Where a drive shaft leaves its guard, a flange of 106 mm diameter turns with its axis 107 mm above a fixed iron shelf. The guard's end wall closes round its top and front. Below and behind, the wall has a curved slot, 118 mm wide and struck about the guard's hinge, by which the flange leaves as the guard swings open. At the height of the axis the slot's outer edge is 78 mm behind it, and it meets the round 45 mm higher. Design the fixed part that closes this slot while the guard is shut. Measured from the point on the shelf below the axis, the hinge lies 108 mm to the front and 18 mm down, parallel to the shaft. The guard's back sweeps past at no less than 229 mm from the hinge. The shelf ends 1 mm short of the end wall. 60 are needed a year.

I stand a 2 mm steel sheet on the shelf, 3 mm inside the end wall, so the moving wall never touches it. Its foot is 26 mm long and points away from the wall, because the shelf ends only 2 mm beyond the plate. Two M5 screws, 112 mm apart, hold it.

A round cut of 118 mm diameter leaves 6 mm to the flange. The wall's own round closes the top and the front, but not the rear, where the slot reaches 45 mm above the axis. A plate that ends at the height of the axis leaves a hole up to 25 mm wide there beside the turning flange, and a finger can enter it. So the plate has a horn behind the flange, 30 mm higher than the axis: its inner edge follows the 118 mm round, and its outer edge runs from 76 mm behind the axis to 56 mm at the tip. That leaves 9 mm at most beside the flange, and 3 mm to the guard's back. The tip hangs 2 mm over the flange's side, so the plate goes on after the flange.

In front it runs to 40 mm before the axis and overlaps the solid part of the wall. At the rear the guard's back sweeps past. There the edge stands 112 mm behind the axis at the foot and slopes to 76 mm at the height of the axis from a knee 20 mm up. The knee is 223 mm from the hinge, which leaves 6 mm. The farthest point is the horn's tip, at 226 mm, which leaves 3 mm.

DC01 is laser cut, bent once and powder coated.

The part in CadQuery (millimetres):

```python
"""Throat plate."""

import cadquery as cq

SHEET = 2  # all folded sheet; the inside bend radius is one thickness
AXIS_Z = 1415  # spindle and rotor above the floor
CLEARANCE = {3: 3.4, 4: 4.5, 5: 5.5, 6: 6.6, 8: 9, 10: 11, 12: 13.5, 16: 17.5, 20: 22}  # ISO 273, medium
FLANGE_RIM = 106
GUARD_Z = (1298, 1540)
BRACKET_SHELF = 10
THROAT_D = FLANGE_RIM + 12  # the guard's end wall and a plate on the shelf close round the flange
THROAT_FOOT = 26
THROAT_YS = (-40, 76, 112)
THROAT_KNEE = 20
THROAT_HORN = (56, 30)  # its tip: outer edge behind the axis, height above the axis
THROAT_SCREWS = [(-17, y) for y in (-20, 92)]

high, (front, top, rear), (tip, rise) = AXIS_Z - GUARD_Z[0] - BRACKET_SHELF, THROAT_YS, THROAT_HORN

plate = (  # stands behind the slot in the guard's end
    cq.Workplane("XZ", origin=(0, front, 0))
    .moveTo(-THROAT_FOOT, 0)
    .lineTo(-2 * SHEET, 0)
    .tangentArcPoint((0, 2 * SHEET), relative=False)
    .lineTo(0, high)
    .lineTo(-SHEET, high)
    .lineTo(-SHEET, 2 * SHEET)
    .tangentArcPoint((-2 * SHEET, SHEET), relative=False)
    .lineTo(-THROAT_FOOT, SHEET)
    .close()
    .extrude(front - rear)
)

corner = (
    cq.Workplane("YZ")
    .polyline([(rear, THROAT_KNEE), (rear, high), (top, high)])
    .close()
    .extrude(-SHEET)
)
horn = (  # closes the slot behind the flange; the throat cuts its inner edge
    cq.Workplane("YZ")
    .polyline([(0, high), (top, high), (tip, high + rise), (0, high + rise)])
    .close()
    .extrude(-SHEET)
)
throat = cq.Workplane("YZ", origin=(0, 0, high)).circle(THROAT_D / 2).extrude(-SHEET)
screws = cq.Workplane("XY").pushPoints(THROAT_SCREWS).circle(CLEARANCE[5] / 2).extrude(SHEET)

result = plate.cut(corner).union(horn).cut(throat).cut(screws)
```
